Wrist cables pass through the middle of a greased gear drive in a robot's forearm joint, and this fixed part must keep them off the spinning gears and the grease off them. It is held in an aluminium gear case, in a 27 mm bore through a 13 mm wall; the wall's outer face is the datum. From 18.5 to 82 mm inward, gears with a 29 mm bore spin round it at up to 1,875 rpm. From 83 to 88 mm, a lip seal for a 26 mm shaft runs on it, turning slowly with the joint. Beyond that seal, the joint's bore is 30 mm as far as 91 mm. The harness needs at least 20 mm of clear way. Outside the wall, keep within 18 mm of the axis. Yearly need: 400.

The seal sets the outside at 26 mm, which leaves 1.5 mm all round inside the spinning bore. A 22 mm bore gives the harness its way and leaves a 2 mm wall.

The part is held at one end only. There it grows to 27.06 mm over 13 mm, a press fit in the case that also closes the joint to grease. The rest is thinner and slides through the seat without scraping. A 32 mm flange, 3 mm thick, stops it against the outer face, so its depth needs no measuring. The far end stands at 92 mm, just past the neighbouring bore, so the cables leave over the tube's edge.

I turn it from 6061-T6, which expands with the aluminium case and so keeps its grip when warm. Bare aluminium would wear under the lip, so the tube is hard-anodised 25 µm thick. Small chamfers break the outer corners, but at the far end, over which the seal is fitted, 0.4 mm is too little: it leaves the end 25.2 mm across, and the unstretched lip can be narrower than that, so it may catch and fold or tear. That corner is therefore a smooth taper from 26 down to 23.5 mm over the last 3.5 mm, which still ends 0.5 mm short of the seal. At the tip it leaves a rim 0.35 mm wide round the bore's own chamfer.

The model, in CadQuery:

```python
"""Cable tube. z runs inward along its axis; the wall's outer face, the brief's datum, is at z = 40."""

import cadquery as cq

J4_MOTOR_Y = 40
TUBE_SEAL = (26, 38, 5)  # between the cable tube and the hollow shaft
GEAR_CASE_BACK = 13
START, END = J4_MOTOR_Y - 3, 132
FLANGE, SEAT, BORE = 32, 27.06, 22  # diameters
LEAD = 0.4  # lead-in on every outer corner
SEAL_TAPER = [(TUBE_SEAL[0], 128.5), (23.5, END)]  # (diameter, z): it spreads the seal's lip, smooth and free of burrs

seat_end = J4_MOTOR_Y + GEAR_CASE_BACK

# (diameter, z) up the outside and back down the bore
profile = [
    (FLANGE - 2 * LEAD, START),
    (FLANGE, START + LEAD),
    (FLANGE, J4_MOTOR_Y - LEAD),
    (FLANGE - 2 * LEAD, J4_MOTOR_Y),
    (SEAT, J4_MOTOR_Y),
    (SEAT, seat_end - LEAD),
    (SEAT - 2 * LEAD, seat_end),
    (TUBE_SEAL[0], seat_end),
    *SEAL_TAPER,  # the taper takes the place of the last lead-in
    (BORE + 2 * LEAD, END),
    (BORE, END - LEAD),
    (BORE, START + LEAD),
    (BORE + 2 * LEAD, START),
]

result = (
    cq.Workplane("XZ")
    .polyline([(d / 2, z) for d, z in profile])
    .close()
    .revolve(360, (0, 0), (0, 1))
)
```
